- A drone's propeller goes onto its carrier by a quarter turn. This piece stops it from turning back, until a thumb presses it from above.
- Heights are from the motor's top face, on the rotor axis.
- Carrier: roof underside at 4.7, top at 6.3, with a round post on it up to 12.6. Central bore 6.4, narrowing to 6.2 at the post's top. Two slots through the roof, 3.7 wide, 5.15 to 7.35 off the axis on opposite sides. Two 6 mm screw posts under the roof at (6.1, 6.1) and (−6.1, −6.1), with the slots on y.
- Propeller hub: from 6.3 to 12.7, with keyways 3.6 wide over the slots. Its underside is cored out 2.6 deep from 6.6 to 11.1 off the axis, so down there the keyways have flanks only inside 6.6.
- Spring: 3.8 outside, 15.5 free, 0.57 N/mm, standing on the motor.
- Drive torque tightens the propeller; slowing down can loosen it with up to 0.16 N m.
- Goes in from below. Dust, 0 to 40 °C.
- 120,000 a year.

It slides in a plastic bore and must never stick, so I mould it in acetal, which slides well without grease.

A stem of about 6 mm runs up the bore and ends 1.2 mm above the hub, where the thumb finds it. Near its foot a bar 3.5 mm wide passes between the screw posts. The roof above the bar keeps the button from flying out. From the bar's ends two fingers rise through the slots and stand 1.4 mm into the hub's keyways.

Pressing 1.8 mm draws the fingers 0.4 mm below the top of the carrier's roof, and the propeller is free to turn. The stem's foot then meets the motor, which ends the travel.

The spring sits in a 4 mm bore in the stem. Fitted at 12 mm, it pushes with 3.5 x 0.57 = 2 N.

The keyways' flanks meet the fingers only from 5.3 to 6.35 mm off the axis, so the lever is 5.8 mm. At 0.16 N m each finger takes 0.16 / (2 x 0.0058) = 14 N. Over 3.5 x 1.9 mm that is 2 MPa in shear. On the 1.05 x 1.4 mm where flank and finger touch it is 9.5 MPa, which acetal bears easily.

CAD program (build123d, mm):

```python
"""Lock button."""

import math
from build123d import *

CUT = Mode.SUBTRACT
ADAPTER_H = 6.3
HUB_H = 6.4
STEM_D = 6
FINGER = 3.5
LOCK_TRAVEL = 1.8
LOCK_BITE = 1.4
SPRING_D = 3.8
SPRING_FITTED = 12


def tan(a):
    return math.tan(math.radians(a))


def oblong(x0, x1, y0, y1):
    return [(x0, y0), (x1, y0), (x1, y1), (x0, y1)]


def outline(points, r=0):
    """A flat face through the points, with corners of radius r."""
    turn = sum(a[0] * b[1] - b[0] * a[1] for a, b in zip(points, [*points[1:], points[0]]))
    face = Face(Wire.make_polygon(points if turn > 0 else points[::-1]))
    return face.fillet_2d(r, face.vertices()) if r else face


def sketch(shape, z=0, r=0, on=Plane.XY):
    """An outline, as points or a face, drawn at height z over a plane."""
    face = shape if isinstance(shape, Face) else outline(shape, r)
    return on * Pos(0, 0, z) * (face if face.normal_at().Z > 0 else -face)


def prism(shape, z0, z1, draft=0, r=0, on=Plane.XY):
    """An outline drawn at height z0 and extruded to z1; a positive draft narrows it on the way."""
    face = Pos(0, 0, z0) * (shape if isinstance(shape, Face) else outline(shape, r))
    if not draft:
        return on * Solid.extrude(face, (0, 0, z1 - z0))
    far = face.outer_wire().offset_2d(-abs(z1 - z0) * tan(draft), kind=Kind.INTERSECTION)
    return on * Solid.make_loft([face.outer_wire(), Pos(0, 0, z1 - z0) * far], ruled=True)


def peg(at, d, z0, z1, draft=0, on=Plane.XY):
    """A round boss or hole, d across at height z0; a positive draft narrows it toward z1."""
    far = d - 2 * abs(z1 - z0) * tan(draft)
    (low, d0), (high, d1) = sorted([(z0, d), (z1, far)])
    base = Plane((*at, low))
    return on * (Solid.make_cone(d0 / 2, d1 / 2, high - low, base) if draft else Solid.make_cylinder(d / 2, high - low, base))


def section(profile, on=Plane.XY):
    """Half a round piece, from points of (radius, height); a point given in a list is the middle of an arc."""
    spots = [Vector(p[0], 0, p[1]) for p in profile]
    edges = []
    for k, p in enumerate(profile):
        after = (k + 1) % len(profile)
        if isinstance(p, list):
            edges.append(Edge.make_three_point_arc(spots[k - 1], spots[k], spots[after]))
        elif not isinstance(profile[after], list):
            edges.append(Edge.make_line(spots[k], spots[after]))
    return on * Face(Wire(edges))


bar, top = ADAPTER_H - 1.6, ADAPTER_H + HUB_H + 1.2
with BuildPart() as button:
    revolve(section([(0, top), (STEM_D / 2 - 0.9, top - 0.2), (STEM_D / 2 - 0.1, top - 0.9), (STEM_D / 2 + 0.05, LOCK_TRAVEL), (0, LOCK_TRAVEL)]))
    extrude(sketch(oblong(-FINGER / 2, FINGER / 2, -7.2, 7.2), bar - 1.5), 1.5)
    add([prism(oblong(-FINGER / 2, FINGER / 2, s * 5.3, s * 7.2), bar, ADAPTER_H + LOCK_BITE, 0.55) for s in (1, -1)])
    add(peg((0, 0), SPRING_D + 0.2, SPRING_FITTED, 0, -0.55), mode=CUT)

result = button.part
```
